Design the fixed spindle for a heavily loaded roller in a press-die slide; 500 a year. From the roller's mid-plane, the two cheeks run from 17 to 32 mm each side, with 28 H7 bores. The roller's bronze bush has a 28.02 mm bore, is 33.6 mm long and passes on up to 88 kN. The spindle may neither turn nor drift endways. For this, a flat key lies in each cheek from 27.5 to 30 mm out, with its straight edge 10.7 mm from the spindle's axis, on the loaded side. Cover arms close both ends at 32 mm, and their bosses fill the last 2 mm above the keys, with their straight edges 10.54 mm from the axis.

Each cheek takes 44 kN. With the load spread along the bush, the bending moment at mid-length is 44,000 × 13.9 mm, about 610 N·m, and a 28 mm bar sees about 285 MPa. The surface must also resist wear from the bronze. I choose 16MnCr5, turned, case hardened and ground: a hard skin over a tough core.

The diameter is 27.96 h5. That leaves 0.06 mm of play in the bush and lets the spindle push through the bores by hand. It is 63.4 mm long, just short of the cover arms.

A step is milled at each end, 4.4 mm long, with its flat 10.3 mm from the axis. The flat stops rotation against the edges of boss and key, and meets the boss first, since that is 0.24 mm away and the key 0.4 mm; the shoulder meets the key's face and stops end float, with 0.2 mm of play at each end. Chamfers of 1 mm lead it in.

The part in CadQuery (millimetres):

```python
"""Spindle."""

import cadquery as cq

SIDES = (-1, 1)
edge, small_edge = 1, 0.5
body_w = 64
pin_bore = 28
spindle_d, spindle_l = pin_bore - 0.04, body_w - 0.6
key_x = -16.5
key_slot_w, key_t, boss_h = 12, 2.5, 2
key_slot_h = key_t + boss_h
flat_play = 0.2

key_slots = (
    cq.Workplane("XZ")
    .pushPoints([(key_x, s * body_w / 2) for s in SIDES])
    .rect(key_slot_w + 2 * flat_play, 2 * (key_slot_h + flat_play))
    .extrude(pin_bore, both=True)
    .edges("|Y")
    .fillet(small_edge)
)

spindle = (
    cq.Workplane("XY")
    .circle(spindle_d / 2)
    .extrude(spindle_l / 2, both=True)
    .faces("<Z or >Z")
    .edges()
    .chamfer(edge)
    .cut(key_slots)
)

result = spindle
```
